A level bar ties each pair of landing legs on a drone. This fitting joins bar and leg.

Take the point where their axes cross as datum. The leg is a 25.4 mm tube that runs straight through and leans 14 degrees from the vertical, its foot outward. It has no hole here, and the fitting must slide along it during assembly and then hold fast. The bar is a 22.2 mm tube, level, toward the machine's middle. Its end lies 19 mm from the datum, and a 5.5 mm hole crosses it fore and aft at 37 mm.

When the drone lands hard, 1.6 kN in the leg tries to spread the pair; allow 0.4 kN of pull along the bar. Mud, water and sun. 200 a year.

Two bores meet at 76 degrees and one sleeve must open and close. Printing in nylon powder makes that in one piece, without the cores a mould would need for 200 a year.

The leg's sleeve is 44 mm long with a 3.7 mm wall. Its bore is 25.6 mm, so it slides. A 1.5 mm slit on the outer side, with a lug and two thread-forming screws, then pinches it tight. The leg keeps its full section, and at assembly the fitting settles at the height where the leaning legs stand as far apart as the drilled bar needs.

The bar's branch is 30 mm across and grips 31 mm of tube. Here the pull is along the joint, so a cross bolt takes it instead of friction. Bearing on two walls of 3.8 mm, a 5 mm bolt gives 400 / 38 = 11 MPa, well within PA12.

Both bores have a short lead-in at their mouths.

The part in OpenSCAD (millimetres):

```openscad
// Cross tee, pinched on a leg. Origin where the axes of leg and bar cross. z runs up the leg and x outward, so the branch, level on the machine, rises 14 degrees here.

$fn = 96;

CLEAR_5 = 5.5;
TAPPING_PILOT = 2.3;
TAPPING_CLEAR = 3.2;
LEG_SPLAY = 14;
LEG_D = 25.4;
BAR_D = 22.225;
TEE_D = 33;
BRANCH_D = 30;
BRANCH_L = 50;
TEE_PLAY = 0.2;
BRANCH_BOLT = 37;
CROSS_TEE_L = 44;
CROSS_BAR_STOP = 19;
PINCH_X = 18.5;
PINCH_Z = 11;
PINCH_HALF = 8;
LEAD_IN = 0.8;
eps = 0.01;

// Turns z to run out along the branch.
module along_branch() {
    rotate([0, LEG_SPLAY - 90, 0]) children();
}

// A bore for a tube, with a lead-in, along z.
module socket_for(d, floor, mouth) {
    r = (d + TEE_PLAY) / 2;
    translate([0, 0, floor]) cylinder(h = mouth - floor + eps, r = r);
    translate([0, 0, mouth - LEAD_IN])
        cylinder(h = LEAD_IN + eps, r1 = r, r2 = r + LEAD_IN + eps);
}

// The sleeve of a tee, along z.
module tee_run(length) {
    rotate_extrude()
        polygon([
            [0, -length / 2],
            [TEE_D / 2 - 1, -length / 2],
            [TEE_D / 2, 1 - length / 2],
            [TEE_D / 2, length / 2 - 1],
            [TEE_D / 2 - 1, length / 2],
            [0, length / 2]
        ]);
}

module tee_bore(length) {
    for (turn = [0, 180])
        rotate([turn, 0, 0]) socket_for(LEG_D, -1, length / 2);
}

module pinch_block() {
    rotate([90, 0, 0])
        linear_extrude(height = 2 * PINCH_HALF, center = true)
            translate([PINCH_X - 3, 0])
                offset(r = 4) square([15 - 8, CROSS_TEE_L - 10 - 8], center = true);
}

difference() {
    union() {
        tee_run(CROSS_TEE_L);
        along_branch() cylinder(h = BRANCH_L, d = BRANCH_D);
        pinch_block();
    }
    tee_bore(CROSS_TEE_L);
    along_branch() socket_for(BAR_D, CROSS_BAR_STOP, BRANCH_L);
    translate([0, -0.75, -CROSS_TEE_L]) cube([TEE_D, 1.5, 2 * CROSS_TEE_L]);
    along_branch()
        translate([0, 0, BRANCH_BOLT])
            rotate([90, 0, 0]) cylinder(h = 2 * TEE_D, d = CLEAR_5, center = true);
    for (z = [-PINCH_Z, PINCH_Z])
        translate([PINCH_X, 0, z]) {
            rotate([-90, 0, 0]) cylinder(h = TEE_D, d = TAPPING_PILOT);
            rotate([90, 0, 0]) cylinder(h = TEE_D, d = TAPPING_CLEAR);
        }
}
```
